Design the plate from which the motor spindle of a benchtop spin coater hangs. All positions are from the spindle's axis.

1. Spindle, from below: its 29.95 mm nose passes up through the plate and is centred by it. Its 68 mm shoulder bears on the underside and has four M4 threads on a 58 mm circle, on the x and y axes.
2. Supports: four 14 mm columns at x, y = ±42, with M5 threads in their ends and a thin sheet brace on top of them.
3. Above: a flat stainless drip pan with a 30.25 mm centre hole lies on the plate and is earthed through it. A 29.5 × 2 mm O-ring round the nose must seal this hole from beneath. The spindle's four screws pass through the pan too; their heads lie on it and clamp it to the plate.
4. Sideways the columns together give 1.8 kN/mm. They carry 2.2 kg besides this plate, and the resonance must stay above 133 Hz without counting the brace.
5. Pressing on the chuck adds 50 N.
6. Yearly need: 120.

The plate's own weight counts, because it sits on top of the columns. At 104 mm square and 10 mm thick it weighs 0.26 kg in aluminium, which gives √(1,800,000 / 2.5) / 2π = 135 Hz. In steel it would weigh 0.76 kg and bring that down to 124 Hz, below the limit.

It is milled from 6061. The 30 mm bore centres the nose with 0.05 mm of play. At the top the bore opens at 45° to 35.5 mm, 2.75 mm deep. The O-ring lies in this corner, and the pan presses it against cone and nose.

The pan must lie flat, so the M5 heads, 5 mm high, sink into counterbores 5.5 mm deep. That leaves 4.5 mm of metal under each head. Four 4.5 mm holes on the 58 mm circle let the spindle's screws through from above.

The surface stays bare, so that the pan is earthed by lying on it.

The part in OpenSCAD (millimetres):

```openscad
// Motor plate. Takes the spindle's pilot and four face screws, and carries the drip pan

$fn = 96;

BOTH = [-1, 1];
CLEAR_4 = 4.5;
CLEAR_5 = 5.5;
LEAD_IN = 0.5;
PILOT_D = 30;
BOLT_CIRCLE = 58;
PLATE_W = 104;
PLATE_T = 10;
PLATE_R = 8;
PLATE_COUNTERBORE = [10, 5.5];  // diameter, depth
PILLAR_PITCH = 84;
RING_SEAT = 2.75;
eps = 0.01;

bolt_circle = [for (a = [0 : 90 : 270]) BOLT_CIRCLE / 2 * [cos(a), sin(a)]];
pillar_seats = [for (i = BOTH, j = BOTH) PILLAR_PITCH / 2 * [i, j]];

// Holes that go down from the top of the plate.
module holes(places, d, depth) {
    for (p = places)
        translate([p[0], p[1], PLATE_T - depth])
            cylinder(d = d, h = depth + eps);
}

// Revolves an outline of [diameter, height] about z.
module turned(outline) {
    rotate_extrude()
        polygon([for (p = outline) [p[0] / 2, p[1]]]);
}

// Rounded square with a lead-in around both faces.
module blank() {
    corner = PLATE_W / 2 - PLATE_R;
    hull()
        for (i = BOTH, j = BOTH)
            translate([i * corner, j * corner, 0]) {
                cylinder(r = PLATE_R - LEAD_IN, h = PLATE_T);
                translate([0, 0, LEAD_IN])
                    cylinder(r = PLATE_R, h = PLATE_T - 2 * LEAD_IN);
            }
}

difference() {
    blank();
    // Pilot bore, with its lead-in below and the ring seat on top
    turned([
        [0, -eps],
        [PILOT_D + 2 * (LEAD_IN + eps), -eps],
        [PILOT_D, LEAD_IN],
        [PILOT_D, PLATE_T - RING_SEAT],
        [PILOT_D + 2 * (RING_SEAT + eps), PLATE_T + eps],
        [0, PLATE_T + eps]
    ]);
    holes(bolt_circle, CLEAR_4, PLATE_T + eps);
    holes(pillar_seats, CLEAR_5, PLATE_T + eps);
    holes(pillar_seats, PLATE_COUNTERBORE[0], PLATE_COUNTERBORE[1]);
}
```
